This part carries a robot's camera head and turns with it, endlessly, round a fixed upright spindle. 150 a year, outdoors.

Heights are from the underside of the head's floor, on the spindle's axis.
- Two 6005 bearings (25 x 47 x 12): one from +3 to -9, one from -31 to -43.
- Lip seal 30 x 40 x 7 below them, on the spindle's 30 mm part, which ends at -61.
- The head's floor has a 60 mm locating bore, 3 mm deep, and M5 screws at (±52, ±48). It holds the upper bearing down.
- The fixed neck below is 128 mm square, with its corners cut by 14 mm. Its top is at -24, with a round room of 116 mm inside, which a 3 mm hole at its floor drains. Screw heads stand there up to -56.
- A hand on a camera tilts the head with 47 N m.
- Fitters must see which way the head looks.

The 47 N m divide over the bearings' 34 mm spacing into 1.4 kN each, so both must sit in line. One 47 mm bore, 46 mm deep, holds them. Bore, seal seat and the pilot for the floor are milled in one set-up from 6061 plate, which keeps them concentric. The seal's rubber is up to 0.3 mm larger than its seat, and a sharp mouth would shave it as it is pressed in. So the seat's lower mouth has a lead-in of 1 mm at 20 degrees, which opens it to 40.7 mm. It is milled from below, with the boss and the recess.

The bearings hang in a boss of 62 mm, with 7.5 mm of wall, that reaches down into the neck's room. This keeps the head low. The boss ends 3 mm above the screw heads.

The plate is 134 mm square with cut corners, and turns 2 mm above the neck. It overhangs the neck by 3 mm and sheds rain only while the two stand square. At 45 degrees the neck's corners stand out by 14 mm, and rain can run in from them through the gap. The lip seal keeps it from the bearings, and the room's drain lets it out. The plate is 22 mm thick at the corners, where the M5 threads go 13 mm deep. Between boss and rim a recess of 118 mm leaves a 9 mm web and saves about 0.28 kg.

A notch in the upper edge marks the viewing direction.

CAD program (build123d, mm):

```python
"""Pan collar. The underside of the head's floor, from which the brief counts heights, lies at z = 75 here; the head looks along +x."""

import math
from collections import namedtuple
from build123d import *

Holes = namedtuple("Holes", "points normal d depth kind", defaults=["plain"])
UP = (0, 0, 1)


def grid_of(xs, ys, zs):
    return [(x, y, z) for x in xs for y in ys for z in zs]


def pair(half, middle=0):
    return middle - half, middle + half


PITCH = {2.5: 0.45, 3: 0.5, 4: 0.7, 5: 0.8, 6: 1, 8: 1.25, 12: 1.75}  # ISO 261
CORE = {2.5: 2.05, 3: 2.5, 4: 3.3, 5: 4.2, 6: 5, 8: 6.8}
CLEAR = {2.5: 2.9, 3: 3.4, 4: 4.5, 5: 5.5, 6: 6.6, 8: 9}  # ISO 273
SUNK_HEAD = 2.24  # ISO 10642, in diameters
TAP_RUNOUT = 3  # pitches drilled past a blind thread
HEAD_BEARING = (25, 32, 47, 12)
SEAL_D = 40
SEAL_LEAD_IN = (1, 20)  # length and angle, at the mouth where the seal is pressed in
LEAD_IN = 0.5
COLLAR = 134
COLLAR_CUT = 12
COLLAR_Z = 53
BODY_Z = 75
CORNER_R = 6
COLLAR_NOTCH = (8, 4, 2)  # marks the way the head looks: width, length and depth
BOSS_D, BOSS_Z, PILOT_D, PILOT_H, PILOT_PLAY, COLLAR_RECESS = 62, 22, 60, 3, 0.06, (118, 13)
PAN_BEARINGS = (32, BODY_Z + PILOT_H - HEAD_BEARING[3])
COLLAR_TAPS = Holes(grid_of(pair(52), pair(48), [BODY_Z]), UP, 5, 13, "tap")


def rod(d, z0, z1, at=(0, 0), mode=Mode.ADD, plane=Plane.XY):
    with Locations(plane.location * Pos(at[0], at[1], (z0 + z1) / 2)):
        Cylinder(d / 2, abs(z1 - z0), mode=mode)


def outline(points, r=0, plane=Plane.XY):
    with BuildSketch(plane) as sketch:
        with BuildLine():
            Polyline(*points, close=True)
        make_face()
        if r:
            fillet(sketch.vertices(), r)
    return sketch.sketch


def octagon(x, y, cut_x, cut_y=None):
    half = [(x - cut_x, -y), (x, (cut_y or cut_x) - y), (x, y - (cut_y or cut_x)), (x - cut_x, y)]
    return half + [(-u, -v) for u, v in half]


def seats(holes, lift=0):
    """A place at the mouth of each hole, with z out of it."""
    return [Plane(point, z_dir=holes.normal).location * Pos(0, 0, lift) for point in holes.points]


def drill(*sets):
    hanging = (Align.CENTER, Align.CENTER, Align.MAX)
    for holes in sets:
        d = CLEAR[holes.d] if holes.kind == "sunk" else holes.d
        with Locations(*seats(holes)):
            Cylinder(d / 2, holes.depth, align=hanging, mode=Mode.SUBTRACT)
            if holes.kind == "tap":
                Cylinder(CORE[d] / 2, holes.depth + TAP_RUNOUT * PITCH[d], align=hanging, mode=Mode.SUBTRACT)
            if holes.kind == "sunk":
                Cone(d / 2, SUNK_HEAD * holes.d / 2, (SUNK_HEAD * holes.d - d) / 2, align=hanging, mode=Mode.SUBTRACT)


def turn(points, mode=Mode.ADD):
    revolve(outline(points, plane=Plane.XZ), Axis.Z, mode=mode)


def seat_bore(d, mouth, floor):
    """A bore about z with a lead-in at its mouth."""
    turn([(0, mouth), (d / 2 + LEAD_IN, mouth), (d / 2, mouth + math.copysign(LEAD_IN, floor - mouth)), (d / 2, floor), (0, floor)], Mode.SUBTRACT)


def cut_square(side, cut):
    return outline(octagon(side / 2, side / 2, cut), CORNER_R)


with BuildPart() as collar:
    extrude(Plane.XY.offset(COLLAR_Z) * cut_square(COLLAR, COLLAR_CUT), amount=BODY_Z - COLLAR_Z)
    rod(COLLAR_RECESS[0], COLLAR_Z, COLLAR_Z + COLLAR_RECESS[1], mode=Mode.SUBTRACT)
    rod(BOSS_D, BOSS_Z, BODY_Z)
    rod(PILOT_D - PILOT_PLAY, BODY_Z, BODY_Z + PILOT_H)
    chamfer(collar.edges().group_by(Axis.Z)[-1], LEAD_IN)
    seat_bore(HEAD_BEARING[2], BODY_Z + PILOT_H, PAN_BEARINGS[0])
    lead, angle = SEAL_LEAD_IN
    turn([(0, BOSS_Z), (SEAL_D / 2 + lead * math.tan(math.radians(angle)), BOSS_Z), (SEAL_D / 2, BOSS_Z + lead), (SEAL_D / 2, BODY_Z), (0, BODY_Z)], Mode.SUBTRACT)
    wide, long, deep = COLLAR_NOTCH
    with BuildSketch(Plane((COLLAR / 2 + long, 0, BODY_Z))):
        SlotOverall(4 * long, wide)
    extrude(amount=-deep, mode=Mode.SUBTRACT)
    drill(COLLAR_TAPS)

result = collar.part
```
